Each toy tank has four of these wheels, 240,000 a year, and each guides a 12 mm wide rubber track whose teeth are 6.91 mm apart on a 33 mm pitch radius, reach in to a radius of 30.5 mm and are 3.7 mm wide at their root. Measured outboard from the track's middle, a steel hexagon (6 mm across flats, tapped M2.5, end bevelled to 5.7 mm) runs from -16 to -7 mm, a separate inner flange ring with a 60.2 mm bore butts at -6.3 mm, the body's side lies at +12.5 mm, and a push-in cap with an 8 mm skirt and a 9.5 mm flange covers the screw, whose head is 5 mm across. The wheel takes 100 N from the floor and 0.24 N·m from the axle, and is pushed onto an axle that may sit 1 mm out of line.

With the inner flange on a separate ring, everything here can draw along the axle, so I mould it in ABS in a plain two-part mould. The seat has 30 teeth over 12.6 mm, and the outer rim, at 32.8 mm radius, closes the gaps between them and keeps the track in. A 60 mm spigot takes the ring.

The hub's socket is 6.12 mm across flats. The axle presses square on the flats, beside the corners' reliefs and about 1.1 mm from each flat's middle, so at 0.24 N·m each corner carries about 240 / (6 x 1.1) = 36 N, and round reliefs keep sharp notches out of the corners. The socket's mouth opens to 8.4 mm across, enough to catch the bevelled end of an axle that is 1 mm off, which needs 5.7 + 2 x 1 = 7.7 mm. A 2 mm floor lies between the hexagon's end and the screw's head.

Solid spokes would be over 7 mm wide and sink. A slot splits each of the five into two blades, about 2.3 mm thick at mid-length, and the hub is cored from behind between them.

CAD program (FreeCAD, mm):

```python
"""Wheel. The outer half of a wheel: five split spokes, rim, toothed seat and hub. z points outboard."""

import math
import FreeCAD as App
import Part
from FreeCAD import Vector

DRAFT = 0.6  # degrees, on ribs, bosses and bores
LEAN = math.tan(math.radians(DRAFT))
SLIP = 0.06  # a side, where a moulded seat takes a part that doesn't move in it
TRACK_X = 120
WHEEL_TEETH = 30
SEAT_R, SEAT_ROOT_R, SEAT_HALF = 32.2, 30.3, 6.3
RIM_R, RIM_Z, HUB_Z = 32.8, 8.5, 11
BARREL_R = 28.5
SPOKES, SPOKE_BACK = 5, 2.5
HUB_D, HUB_ROOT_R, WHEEL_INSIDE_R = 10.8, 0.7, 0.9  # the hub, its root behind the spokes, and the floors of its pockets
SPOKE_HOLE_R, SPOKE_HOLE_D = 22.5, 1.2
SPIGOT_R, SPIGOT_LENGTH = 30, 3
CAP_D = 9.5
CAP_BORE = 8
CAP_SINK = 0.8
HEX_AF, HEX_LENGTH, HEX_X = 6, 9, 104  # the shafts' heads
HUB_FLOOR, HEX_LEAD_IN, HEX_RELIEF_R = 2, 1.2, 0.6
Z_AXIS = Vector(0, 0, 1)


def post(x, y, tip, root, d):
    """A boss or cored hole along z, d across at its tip, with draft."""
    high = abs(root - tip)
    return Part.makeCone(d / 2, d / 2 + high * LEAN, high, Vector(x, y, tip), Vector(0, 0, root - tip))


def bore(x, y, z0, z1, d):
    return Part.makeCylinder(d / 2, abs(z1 - z0), Vector(x, y, min(z0, z1)))


def polar(r, degrees):
    return r * math.cos(math.radians(degrees)), r * math.sin(math.radians(degrees))


def polygon(points):
    """A closed outline through the points."""
    return Part.makePolygon(points + points[:1])


def turned(points):
    """A solid of revolution about z, from the (r, z) corners of its half section."""
    section = Part.Face(polygon([Vector(r, 0, z) for r, z in points]))
    return section.revolve(Vector(0, 0, 0), Z_AXIS, 360)


HUB_END = HEX_X - TRACK_X  # on the wheel's own axis, which counts from the middle of the track
HUB_SEAT = HUB_END + HEX_LENGTH + HUB_FLOOR


def toothed(count, root_r, tip_r, root_wide, tip_wide, z):
    """The outline of a ring of straight teeth, one of them on x."""
    corners = [(root_r, -root_wide), (tip_r, -tip_wide), (tip_r, tip_wide), (root_r, root_wide)]
    return polygon([Vector(*polar(r, 360 * k / count + math.degrees(w / 2 / r)), z) for k in range(count) for r, w in corners])


def spider(z, less):
    """The five spokes as one outline; each flares toward hub and rim."""
    half = 180 / SPOKES
    r, angle = math.hypot(10.9, 5.8 - less), math.degrees(math.atan2(5.8 - less, 10.9))
    edges = []
    for k in range(SPOKES):
        turn = App.Rotation(Z_AXIS, 360 * k / SPOKES)

        def at(x, y):
            return turn.multVec(Vector(x, y, z))

        edges += [Part.Arc(at(10.9, less - 5.8), at(21, less - 3.7), at(31.5, less - 4.6)).toShape(),
                  Part.LineSegment(at(31.5, less - 4.6), at(31.5, 4.6 - less)).toShape(),
                  Part.Arc(at(31.5, 4.6 - less), at(21, 3.7 - less), at(10.9, 5.8 - less)).toShape(),
                  Part.Arc(at(*polar(r, angle)), at(*polar(11.6 - less, half)), at(*polar(r, 2 * half - angle))).toShape()]
    return Part.Wire(edges)


def spoke_slot(start, end, tip, root):
    """A slot along a spoke, with draft."""
    a, b = start + 1.4, end - 1.4
    outlines = []
    for z, r in ((tip, 1.4), (root, 1.4 + (root - tip) * math.tan(math.radians(1)))):
        outlines.append(Part.Wire([
            Part.LineSegment(Vector(a, -r, z), Vector(b, -r, z)).toShape(),
            Part.Arc(Vector(b, -r, z), Vector(b + r, 0, z), Vector(b, r, z)).toShape(),
            Part.LineSegment(Vector(b, r, z), Vector(a, r, z)).toShape(),
            Part.Arc(Vector(a, r, z), Vector(a - r, 0, z), Vector(a, -r, z)).toShape()]))
    return Part.makeLoft(outlines, True, True)


def spoke_flare():
    """Toward the hub a spoke's two blades part, and the floor between them rises to the hub's face."""
    corners = [(9.5, 3.9, HUB_Z), (21, 1.5, HUB_Z - 2.6)]
    rims = [polygon([Vector(r + g * (k or -1), s * (half + g), z + up) for s in (1, -1) for k, (r, half, z) in list(enumerate(corners))[::s]])
            for up, g in ((0, 0), (4, 0.3))]
    return Part.makeLoft(rims, True, True)


def hub_cores():
    """The hub is cored from behind, between the spokes"""
    tip = HUB_Z - 2.2
    pins = [post(*polar(8.2, 360 * (k + 0.5) / SPOKES), tip, SPOKE_BACK - 1, 3.4) for k in range(SPOKES)]
    return [pin.makeFillet(WHEEL_INSIDE_R, [e for e in pin.Edges if abs(e.CenterOfMass.z - tip) < 0.01]) for pin in pins]


def around(shapes):
    """The shapes, repeated for every spoke."""
    return [s.rotated(Vector(0, 0, 0), Z_AXIS, 360 * k / SPOKES) for k in range(SPOKES) for s in shapes]


inner = -SEAT_HALF - SPIGOT_LENGTH

# the spokes, under a slightly domed face
rim_edge, hub_edge = Vector(RIM_R - 1.3, 0, RIM_Z - 0.1), Vector(6, 0, HUB_Z)
chord = hub_edge - rim_edge
sagitta = 150 - math.sqrt(150 ** 2 - (chord.Length / 2) ** 2)
crown = (rim_edge + hub_edge) * 0.5 + Vector(chord.z, 0, -chord.x) * (sagitta / chord.Length)
profile = Part.makePolygon([hub_edge, Vector(0, 0, HUB_Z), Vector(0, 0, SPOKE_BACK), Vector(SEAT_ROOT_R - 1, 0, SPOKE_BACK),
                            Vector(SEAT_ROOT_R - 0.5, 0, SEAT_HALF + 0.5), rim_edge])
profile = Part.Wire(profile.Edges + [Part.Arc(rim_edge, crown, hub_edge).toShape()])
face = Part.Face(profile).revolve(Vector(0, 0, 0), Z_AXIS, 360)
face = face.common(Part.makeLoft([spider(SPOKE_BACK - 1, -0.1), spider(HUB_Z + 1, 0.1)], True, True))
face = face.cut(around([spoke_slot(8, 20, SPOKE_BACK - 1, HUB_Z + 1), spoke_slot(16, 34, SPOKE_BACK + 2.8, HUB_Z + 1), spoke_flare()]))
face = face.cut(around([bore(SPOKE_HOLE_R, 0, SPOKE_BACK - 1, HUB_Z, SPOKE_HOLE_D)])).removeSplitter()

# the toothed seat, spigot and rim
wheel = Part.makeLoft([toothed(WHEEL_TEETH, SEAT_ROOT_R - g, SEAT_R + 0.05 - g, 3.8 - 2 * g, 2.7 - 2 * g, z)
                       for z, g in ((-SEAT_HALF, 2 * SEAT_HALF * LEAN), (SEAT_HALF, 0))], True, True)
wheel = wheel.fuse(turned([(0, inner), (SPIGOT_R - 0.3, inner), (SPIGOT_R, inner + 0.3), (SPIGOT_R, SEAT_HALF), (RIM_R, SEAT_HALF),
                           (RIM_R - 0.1, RIM_Z - 0.7), (RIM_R - 0.8, RIM_Z), (0, RIM_Z)])).removeSplitter()
wheel = wheel.cut(turned([(0, inner), (BARREL_R + 0.1, inner), (BARREL_R - 0.15, SPOKE_BACK), (BARREL_R, SEAT_HALF - 1),
                          (RIM_R - 1.9, RIM_Z), (0, RIM_Z)]))
wheel = wheel.multiFuse([face, post(0, 0, HUB_END, SPOKE_BACK + 1, HUB_D)]).removeSplitter()
hub_root = [e for e in wheel.Edges if isinstance(e.Curve, Part.Circle)
            and abs(e.CenterOfMass.z - SPOKE_BACK) < 0.01 and abs(e.Curve.Radius - HUB_D / 2) < 0.5]
wheel = wheel.makeFillet(HUB_ROOT_R, hub_root)

# the screw's well and the cap's seat
well = turned([(0, HUB_END), (1.35, HUB_END), (1.35, HUB_SEAT), (CAP_BORE / 2 - 0.3, HUB_SEAT), (CAP_BORE / 2, HUB_Z - 3.4),
               (CAP_BORE / 2, HUB_Z - CAP_SINK), (CAP_D / 2 + 0.05, HUB_Z - CAP_SINK), (CAP_D / 2 + 0.15, HUB_Z), (0, HUB_Z)])
well = well.makeFillet(WHEEL_INSIDE_R, [e for e in well.Edges if isinstance(e.Curve, Part.Circle)
                                        and abs(e.CenterOfMass.z - HUB_SEAT) < 0.01 and abs(e.Curve.Radius - CAP_BORE / 2 + 0.3) < 0.01])
wheel = wheel.cut(well)

# socket for the shaft's hexagon
flat = HEX_AF / 2 + SLIP
socket = Part.makeLoft([polygon([Vector(*polar(r / math.cos(math.radians(30)), 60 * k), z) for k in range(6)])
                        for z, r in ((HUB_END, flat + HEX_LENGTH * LEAN), (HUB_END + HEX_LENGTH, flat))], True, True)
wheel = wheel.cut(socket)
# round reliefs in its corners
wheel = wheel.cut([post(*polar(HEX_AF / 2 + 0.1, 60 * k), HUB_END + HEX_LENGTH, HUB_END, 2 * HEX_RELIEF_R) for k in range(6)])
# its lead-in draws an axle that is out of line into place
wheel = wheel.cut(Part.makeCone(HEX_AF / 2 + HEX_LEAD_IN, HEX_AF / 2, 2 * HEX_LEAD_IN, Vector(0, 0, HUB_END)))
wheel = wheel.cut(hub_cores())
wheel = wheel.cut(bore(*polar(7.5, 180 / SPOKES), HUB_Z - 3, HUB_Z + 1, 1.8))

result = wheel.removeSplitter()
Part.show(result)
```
